Outside a submersible drone's hull, on its 150 mm cylindrical wall, something has to hold a screwed safety key whose axis points at the hull's axis. The key's 17 mm head seats 10 mm off the wall on a 10 × 2 mm O-ring; its M10 thread is a stainless insert, 13 mm across and 10 mm long, which starts 3 mm behind that seat and ends in a blind hole in the wall. Above the key axis, a 12 mm steel band and its 14 mm wide lock pass at 23 mm, the band's inner face 81 mm from the hull's axis, and a peg 4 mm across and 2 mm high stands on the wall at 30 mm. It lives in seawater down to 60 m, and twelve are made a year.

A saddle that fits the wall spreads the band's pull, and sintering gives this curved shape in PA12 without tooling. The block is 26 mm wide and 47 mm high, which leaves 6.3 mm beside the insert's 13.4 mm hole.

The band runs in a channel 14.6 mm wide and 4 mm deep, so it can't slip off. The peg's socket sets the height and stops the block turning while its glue cures. The insert goes in from the back against a shoulder, so tightening the key pulls it into the block and not out of it.

The O-ring's seat is 14.8 mm across and 1.5 mm deep, which squeezes the 2 mm cord by 25%. A sintered face is too rough for that, so the seat and the face round it are milled. The rest stays bare, for the epoxy to key into.

The model, in build123d:

```python
"""Key block. A saddle on the hull's wall; the band runs in its channel.
The hull's axis is z; the key's axis lies at z = 39, on the -y side."""

from build123d import *

PRINT_PLAY = 0.6                                # across a printed pocket
HULL_R = 75
HULL_WALL = 6
BORE_R = HULL_R - HULL_WALL
SMALL_GROOVE_H = 1.5
PORT_THREAD = 10
GLUE_LINE = 0.2
BAND_Z = 62
BAND_W = 12
BAND_Y = 81
BLOCK_W, BLOCK_Z0, BLOCK_Z1, BLOCK_Y = 26, 27, 74, 85
PEG_D, PEG_L, PEG_Z = 4, 2, 69                  # on the hull
KEY_Z = 39
KEY_L = 13
KEY_SEAL_SEAT = 14.8
BUSH_D, BUSH_L = 13, 10                         # bonded threads, pulled against a shoulder
UP = (Align.CENTER, Align.CENTER, Align.MIN)
DOWN = (Align.CENTER, Align.CENTER, Align.MAX)

with BuildPart() as block:
    with BuildSketch(Plane.XZ.offset(BLOCK_Y)):
        with Locations((0, (BLOCK_Z0 + BLOCK_Z1) / 2)):
            RectangleRounded(BLOCK_W, BLOCK_Z1 - BLOCK_Z0, 4)
    extrude(amount=BORE_R - BLOCK_Y)
    fillet(block.faces().sort_by(Axis.Y)[0].edges(), 1.5)
    Cylinder(HULL_R, BLOCK_Z1 + 1, align=UP, mode=Mode.SUBTRACT)
    with Locations((0, -BAND_Y, BAND_Z)):
        Box(2 * BLOCK_W, BLOCK_W, BAND_W + 2.6, align=(Align.CENTER, Align.MAX, Align.CENTER), mode=Mode.SUBTRACT)
    with Locations(Plane.XZ.offset(HULL_R)), Locations((0, PEG_Z)):
        Cylinder((PEG_D + PRINT_PLAY) / 2, 2 * PEG_L + PRINT_PLAY, mode=Mode.SUBTRACT)
    with Locations(Plane.XZ.offset(BLOCK_Y)), Locations((0, KEY_Z)):
        Cylinder((PORT_THREAD + PRINT_PLAY) / 2, BLOCK_Y - BORE_R, align=DOWN, mode=Mode.SUBTRACT)
        Cylinder(KEY_SEAL_SEAT / 2, SMALL_GROOVE_H, align=DOWN, mode=Mode.SUBTRACT)
        with Locations((0, 0, BUSH_L - KEY_L)):
            Cylinder(BUSH_D / 2 + GLUE_LINE, BLOCK_Y - BORE_R, align=DOWN, mode=Mode.SUBTRACT)

result = block.part
```
